Join the user's plate to the guide and nut of a covered stage: 20 kg anywhere on top, 340 N along x. x is from the carriage's middle, z from the stage's underside. Two guide blocks, 34 mm wide, sit at x ±31, tops at z 35, with M4 threads on 26 mm squares; one has a side nipple at x -6.8, +y. The nut (28 mm body, 48 mm flange, six M5 on a 38 mm circle) lies at z 61, flange bearing at x 38 and body reaching x 6.

Frame walls stand from y ±29.5 to ±41 and reach z 57. The cover spans y ±38.5 from z 67.5 to 92, with z 83 free within y ±30. A bearing housing 56 mm wide comes in to x -37, with a tunnel 41 mm wide below z 43. Bumpers touch at x -25 (y ±19.5, z 61) and x 57 (y ±22, z 41). Users have M5 screws. 1,500 a year.

The only way out is the 10.5 mm gap between wall and cover. A 7 mm neck passes through it on each side and rises into a wing whose top, at z 93.5, clears the cover by 1.5 mm. This profile suits an extrusion, in 6061-T6, cut 126 mm long.

Notches milled for the housing and the flange leave 63.5 mm of neck. With 200 N on the outer row, 30.5 mm out, it bends at 200 × 30.5 / (63.5 × 7² / 6) = 12 MPa; at the row's end, twist adds 13 MPa. A 38 mm wide tongue keeps hold of the leading block inside the housing's tunnel.

One lip bears on the blocks' sides and squares the carriage; the other stands off 0.3 mm and is notched for the nipple. The nut's bore is 28.6 mm, so the nut can centre itself on the screw. Each wing has three M5 threads 48 mm apart and two 6 mm dowel holes, plus an outer row of M4 threads and 5.5 mm through holes.

CAD program (CadQuery, mm):

```python
"""Carriage."""

import math
import cadquery as cq

EDGE = 0.4  # broken edges and the mouths of holes
DIE_R = 0.5  # least corner of an extrusion
AXIS_Z = 61  # the screw's axis
PITCH = {3: 0.5, 4: 0.7, 5: 0.8}
TAP_DRILL = {3: 2.5, 4: 3.3, 5: 4.2}
CLEARANCE = {3: 3.4, 4: 4.5, 5: 5.5}
COUNTERBORE = {3: 6, 4: 8}
SUNK_HEAD = {3: 6.72, 4: 8.96}  # ISO 10642
DRILL_PAST = 3  # pitches of drilled hole under a blind thread
RAIL_Z = 7
BLOCK_W = 34
BLOCK_H = 28
BLOCK_L = 39.4
BLOCK_CAP_L = 9
BLOCK_SQUARE = 26
BLOCK_X = 31  # each way from the middle of the carriage
BLOCK_Z = RAIL_Z + BLOCK_H
FLANGE_D = 48
NUT_CIRCLE = 38
NUT_HOLES = [(s * NUT_CIRCLE / 2 * math.cos(math.radians(a)), NUT_CIRCLE / 2 * math.sin(math.radians(a))) for s in (-1, 1) for a in (-45, 0, 45)]
WING_L = 126
WING_IN, WING_OUT, WING_Z, WING_T, WING_BEVEL = 42.5, 63.5, 93.5, 15, 1
WING_GROOVE_Z, WING_GROOVE_DEPTH = (84.5, 87.5), 1.5
INNER_ROW, OUTER_ROW = 48.5, 58.5
WING_M5 = [(x, s * INNER_ROW) for s in (-1, 1) for x in (-48, 0, 48)]
WING_DOWELS = [(x, s * INNER_ROW) for s in (-1, 1) for x in (-31, 31)]
WING_M4 = [(x, s * OUTER_ROW) for s in (-1, 1) for x in (-58.5, -7, 7, 58.5)]
WING_THROUGH = [(x, s * OUTER_ROW) for s in (-1, 1) for x in (-37, -27, 27, 37)]
WING_M5_THREAD, WING_M4_THREAD, WING_DOWEL_D, WING_DOWEL_DEPTH = 10, 8, 6, 10  # depths
NECK_Z, WEB_Y, WEB_Z = (58.5, 65.5), 52, 69.5
SADDLE_HALF, SADDLE_Z, SADDLE_TOP_HALF = 28, 80, 19
LIP_Z, FOOT_Z = 32, 39
LIP_RELIEF = 0.3  # the blocks' ground datum sides bear on the near lip, and the far lip stands off them
SADDLE_X = (-25, 38)  # the bumper face and the nut's face
FOOT_X, TONGUE_HALF, TONGUE_R = (-50, 57), 19, 6.5  # the tongue runs under the bearing housing
NOTCH_HALF, NOTCH_R = 35, 6.5
CHEEK_Z, CHEEK_WELL_D = 50, 10  # a cheek on each side of the nut's flange meets the tail bumpers
FLANGE_WAY_D, FLANGE_SPOT = FLANGE_D + 1, 0.5  # the flange passes between the cheeks to a spot face
SCREW_WAY_D, NUT_SEAT_D, NUT_SEAT_DEPTH, NUT_THREAD = 20, 28.6, 33, 11.5  # the nut centres itself on the screw before it is tightened
INNER_BOLTS = [(s * (BLOCK_X - BLOCK_SQUARE / 2), t * BLOCK_SQUARE / 2) for s in (-1, 1) for t in (-1, 1)]
OUTER_BOLTS = [(s * (BLOCK_X + BLOCK_SQUARE / 2), t * BLOCK_SQUARE / 2) for s in (-1, 1) for t in (-1, 1)]
SIDE_NIPPLE_X, SIDE_NOTCH_W = (BLOCK_L + BLOCK_CAP_L) / 2 - BLOCK_X, 14  # the leading block's nipple, in a notch of the carriage's lip


def both_sides(half):
    """The corners (y, z, radius) of a symmetric section, from those of its +y half."""
    return half + [(-y, z, r) for y, z, r in reversed(half)]


def both_sides_x(half):
    """The corners (x, y, radius) of a plan that is symmetric about x, from those of its +y half."""
    return [(x, -y, r) for x, y, r in half] + half[::-1]


def outline(corners):
    """A sketch of a polygon whose corners (u, v, radius) are rounded."""
    sketch = cq.Sketch().polygon([c[:2] for c in corners + corners[:1]])
    for radius in sorted({c[2] for c in corners} - {0}):
        spots = [cq.Vector(*c[:2]) for c in corners if c[2] == radius]
        sketch = (
            sketch.vertices()
            .filter(lambda v: any((v.Center() - s).Length < 1e-6 for s in spots))
            .fillet(radius)
            .reset()
        )
    return sketch


def on_end(part, x):
    """The part with its workplane (y, z) on a face at x that looks along +x."""
    return part.copyWorkplane(cq.Workplane("YZ", origin=(x, 0, 0)))


def on_top(part, z):
    """The part with its workplane (x, y) on a face at z that looks up."""
    return part.copyWorkplane(cq.Workplane("XY", origin=(0, 0, z)))


def bore(part, spots, d, depth, mouth=EDGE):
    """A hole at each spot, with a 45 degree lead-in."""
    return part.pushPoints(spots).cskHole(d, d + 2 * mouth, 90, depth)


def tapped(part, spots, size, depth):
    """A blind coarse thread at each spot, with the tap drill's hole under it."""
    part = part.pushPoints(spots).hole(TAP_DRILL[size], depth + DRILL_PAST * PITCH[size])
    return bore(part, spots, size, depth)


def carriage_corners():
    """The carriage's section."""
    seat, under, groove = BLOCK_W / 2, WING_Z - WING_T, WING_IN + WING_GROOVE_DEPTH
    return both_sides([
        (seat, BLOCK_Z, 0), (seat, LIP_Z + EDGE, 0), (seat + EDGE, LIP_Z, 0),
        (SADDLE_HALF, LIP_Z, DIE_R), (SADDLE_HALF, NECK_Z[0], 1),
        (WING_IN, NECK_Z[0], 2), (WEB_Y, WEB_Z, 2), (WEB_Y, under, 2), (WING_OUT, under, DIE_R),
        (WING_OUT, WING_Z - WING_BEVEL, 0), (WING_OUT - WING_BEVEL, WING_Z, 0),
        (WING_IN + WING_BEVEL, WING_Z, 0), (WING_IN, WING_Z - WING_BEVEL, 0),
        (WING_IN, WING_GROOVE_Z[1], DIE_R), (groove, WING_GROOVE_Z[1], DIE_R), (groove, WING_GROOVE_Z[0], DIE_R), (WING_IN, WING_GROOVE_Z[0], DIE_R),
        (WING_IN, NECK_Z[1], 3), (SADDLE_HALF, NECK_Z[1], 3), (SADDLE_TOP_HALF, SADDLE_Z, 2),
    ])


end = WING_L / 2
section = outline(carriage_corners()).push([(0, AXIS_Z)]).circle(SCREW_WAY_D / 2, mode="s").reset()
carriage = cq.Workplane("YZ", origin=(-end, 0, 0)).placeSketch(section).extrude(WING_L)

# Notches for the bearing housing and for the nut's flange
housing_notch = outline(both_sides_x([(-end, NOTCH_HALF, 0), (SADDLE_X[0], NOTCH_HALF, NOTCH_R)]))
carriage = carriage.cut(
    cq.Workplane("XY", origin=(0, 0, FOOT_Z)).placeSketch(housing_notch).extrude(SADDLE_Z - FOOT_Z)
)
flange_notch = outline(both_sides_x([(SADDLE_X[1] + FLANGE_SPOT, NOTCH_HALF, NOTCH_R), (end, NOTCH_HALF, 0)]))
carriage = carriage.cut(
    cq.Workplane("XY", origin=(0, 0, CHEEK_Z)).placeSketch(flange_notch).extrude(SADDLE_Z - CHEEK_Z)
)

# The foot ends in a tongue toward the motor, and in a bumper face toward the tail
foot = outline(both_sides_x([
    (FOOT_X[0], TONGUE_HALF, 0), (SADDLE_X[0], TONGUE_HALF, TONGUE_R), (SADDLE_X[0], NOTCH_HALF, 0), (FOOT_X[1], NOTCH_HALF, 0),
]))
carriage = carriage.cut(
    cq.Workplane("XY", origin=(0, 0, LIP_Z))
    .rect(WING_L, 2 * NOTCH_HALF)
    .extrude(CHEEK_Z - LIP_Z)
    .cut(cq.Workplane("XY", origin=(0, 0, LIP_Z)).placeSketch(foot).extrude(CHEEK_Z - LIP_Z))
)

# Way for the nut's flange between the cheeks
flange_way = (
    cq.Sketch()
    .push([(0, AXIS_Z)])
    .circle(FLANGE_WAY_D / 2)
    .reset()
    .push([(0, FOOT_Z / 2)])
    .rect(FLANGE_WAY_D, FOOT_Z, mode="s")
    .reset()
    .vertices("<Y")
    .fillet(NOTCH_R)
    .reset()
)
carriage = carriage.cut(
    cq.Workplane("YZ", origin=(SADDLE_X[1], 0, 0)).placeSketch(flange_way).extrude(FOOT_X[1] - SADDLE_X[1])
)

# Relief of the far lip
carriage = carriage.cut(
    cq.Workplane("XY", origin=(0, 0, LIP_Z))
    .box(WING_L, BLOCK_W / 2 + LIP_RELIEF, BLOCK_Z - LIP_Z, centered=(True, False, False))
)
# Notch in the far lip for the leading block's nipple
carriage = carriage.cut(
    cq.Workplane("XY", origin=(SIDE_NIPPLE_X, 0, LIP_Z))
    .box(SIDE_NOTCH_W, SADDLE_HALF, BLOCK_Z - LIP_Z, centered=(True, False, False))
)

# Screws into the guide blocks
carriage = (
    on_top(carriage, SADDLE_Z)
    .pushPoints(INNER_BOLTS)
    .cboreHole(CLEARANCE[4], COUNTERBORE[4], SADDLE_Z - FOOT_Z, SADDLE_Z - BLOCK_Z)
)
carriage = on_top(carriage, CHEEK_Z).pushPoints(OUTER_BOLTS[2:]).hole(CHEEK_WELL_D, CHEEK_Z - FOOT_Z)
carriage = (
    on_top(carriage, FOOT_Z)
    .pushPoints(OUTER_BOLTS)
    .cskHole(CLEARANCE[4], SUNK_HEAD[4], 90, FOOT_Z - BLOCK_Z)
)

# Seat of the ball nut SFU1605
carriage = on_end(carriage, SADDLE_X[1])
carriage = bore(carriage, [(0, AXIS_Z)], NUT_SEAT_D, NUT_SEAT_DEPTH)
carriage = tapped(carriage, [(y, AXIS_Z + z) for y, z in NUT_HOLES], 5, NUT_THREAD)

# The user's holes
carriage = on_top(carriage, WING_Z)
carriage = tapped(carriage, WING_M5, 5, WING_M5_THREAD)
carriage = tapped(carriage, WING_M4, 4, WING_M4_THREAD)
carriage = bore(carriage, WING_DOWELS, WING_DOWEL_D, WING_DOWEL_DEPTH)
carriage = bore(carriage, WING_THROUGH, CLEARANCE[5], WING_T)

result = carriage
```
